The pump set of our demolition robot needs a support on the turret deck. It consists of an IEC 160 B5 motor, a bell housing and a pump, 140 kg together, with the shaft level.

From the shaft axis, the deck's steel surface is 220 mm below. The deck ends 177 mm outboard, and a side panel stands at 180 mm. Inboard, a welded cheek begins 119 mm from the axis and rises to 160 mm below it.

The support bears on the pump side of the bell housing's flange: 350 mm diameter, four M16 screws on a 300 mm circle at 45 degrees. Behind the flange the housing is 250 mm in diameter and tapers toward the pump. The motor overhangs on the other side, which leaves about 250 N m of tipping moment at the support. Allow for three times that in shocks. One per machine, 150 a year.

One upright plate can do this, because the flange already has a bolt circle. I use 20 mm S355, laser-cut and welded to the deck.

The head is round, 350 mm across like the flange. A 258 mm hole lets the housing through with 4 mm all round, and four 17.5 mm holes take the M16 screws.

The foot runs from 10 to 167 mm outboard of the axis. That keeps it on the deck and leaves the inboard side free for the cheek. It is 157 mm wide, so the section modulus against tipping is 157 × 20² / 6 = 10,500 mm³. At 250 N m the stress is 24 MPa, and 72 MPa with threefold shocks. A much thinner plate would lose this quickly, since the thickness counts squared.

The model, in FreeCAD:

```python
"""Motor bracket, drawn lying flat: the origin is on the shaft axis at the flange's face, x points outboard, y up and z toward the pump."""

from math import acos, atan2, cos, degrees, dist, radians, sin

import FreeCAD as App
import Part
from FreeCAD import Vector

M3, M4, M6, M8, M10, M12, M16 = 3, 4, 6, 8, 10, 12, 16
CLEAR = {M3: 3.2, M4: 4.5, M6: 6.6, M8: 9, M10: 11, M12: 13.5, M16: 17.5}
CHASSIS_TOP = 410
SEAT_T = 20
RING_RECESS = 2
RING_Z = CHASSIS_TOP + SEAT_T - RING_RECESS
RING_H = 54
RING_STEP = 10
DECK_T = 20
DECK_Z = RING_Z + RING_STEP + RING_H - RING_RECESS + DECK_T
MOTOR_AT, MOTOR_BRACKET_T, MOTOR_FOOT = (-245, 205, 730), 20, (215, 372)
MOTOR_FLANGE = 350
MOTOR_PCD = 300
BELL_HOLE = 258


def polar(start, length, angle):
    return start[0] + length * cos(radians(angle)), start[1] + length * sin(radians(angle))


def heading(a, b):
    return degrees(atan2(b[1] - a[1], b[0] - a[0]))


def bolt_circle(d, count, start=0):
    return [polar((0, 0), d / 2, start + 360 * k / count) for k in range(count)]


def holes(d, places):
    """Holes through a plate that lies on z = 0."""
    return [Part.makeCylinder(d / 2, 101, Vector(x, y, -1)) for x, y in places]


_, y, z = MOTOR_AT
centre = (0, 0)
radius = MOTOR_FLANGE / 2
foot_start = (MOTOR_FOOT[0] - y, DECK_Z - z)
foot_end = (MOTOR_FOOT[1] - y, DECK_Z - z)

# The sides run from the foot's ends tangent to the flange
arc_start = heading(centre, foot_end) + degrees(acos(radius / dist(centre, foot_end)))
arc_end = heading(centre, foot_start) - degrees(acos(radius / dist(centre, foot_start))) + 360
a, b = Vector(*foot_start, 0), Vector(*foot_end, 0)
c, middle, d = [Vector(*polar(centre, radius, angle), 0) for angle in (arc_start, (arc_start + arc_end) / 2, arc_end)]

outline = Part.Wire([
    Part.LineSegment(a, b).toShape(),
    Part.LineSegment(b, c).toShape(),
    Part.Arc(c, middle, d).toShape(),
    Part.LineSegment(d, a).toShape(),
])
plate = Part.Face(outline).extrude(Vector(0, 0, MOTOR_BRACKET_T))
plate = plate.cut(holes(BELL_HOLE, [(0, 0)]))
plate = plate.cut(holes(CLEAR[M16], bolt_circle(MOTOR_PCD, 4, 45)))

result = plate
Part.show(result)
```
